In the head of a toy robot, a 28 mm speaker of 5 g lies in a ring against the rear shell and must neither rattle nor come loose when the toy is shaken. Design the piece that holds it there. From the speaker's axis, two posts 4.8 mm wide stand 17.1 mm above and below, with pilots for 2.3 x 8 mm screws. The back of the 13 mm magnet lies 3.6 mm beyond the plane of the post ends, toward the shell. The speaker's solder pads, 9.5 mm to either side of the axis, must stay free for their leads. It works dry and indoors, and 100,000 are needed each year.

A speaker held by stiff stops would rattle as soon as the sizes vary, so this piece works as a spring. It is an ABS strap, 7 mm wide and 1.4 mm thick, with 2.6 mm holes at the two posts. A ring in the middle, 9 mm across, stands 3.85 mm high where the gap is 3.6 mm. The screws therefore bow the strap by 0.25 mm.

Taken as simply supported, it presses with 48 x 2,300 x 1.6 x 0.25 / 34.2³ = 1.1 N, over twenty times the speaker's weight. Screwed-down ends make it stiffer still.

The ring bears well inside the 13 mm magnet. It is bored to 6.2 mm so that no thick lump of plastic forms, and the strap closes its foot. The strap runs up and down, which keeps it clear of the solder pads at the sides. It is injection moulded, and all of it draws along the speaker's axis.

The part in OpenSCAD (millimetres):

```openscad
// Speaker clamp. A strap that its screws bend over the magnet.

$fn = 96;

WALL = 1.4;
CLEAR_D = 2.6;
SPEAKER_H = 5;
SPEAKER_SEAT = 18;
CLAMP_REACH = 17.1;
CLAMP_SEAT = 9.4;
CLAMP_BOW = 0.25;

eps = 0.01;

reach = SPEAKER_SEAT - SPEAKER_H - CLAMP_SEAT + CLAMP_BOW;

module strap() {
    hull()
        for (y = [-CLAMP_REACH, CLAMP_REACH])
            translate([0, y]) circle(d = 7);
    circle(5.5);
}

difference() {
    union() {
        translate([0, 0, -WALL]) linear_extrude(WALL) strap();
        cylinder(h = reach, r1 = 4.5, r2 = 4.5 - reach * tan(1));  // bears on the magnet
    }
    // A round of diameter 6.2 at the top, which narrows toward the strap by the draft.
    cylinder(h = reach + eps, r1 = 6.2 / 2 - reach * tan(1), r2 = 6.2 / 2 + eps * tan(1));
    for (y = [-CLAMP_REACH, CLAMP_REACH])
        translate([0, y, -WALL - eps]) cylinder(h = WALL + 2 * eps, d = CLEAR_D);
}
```
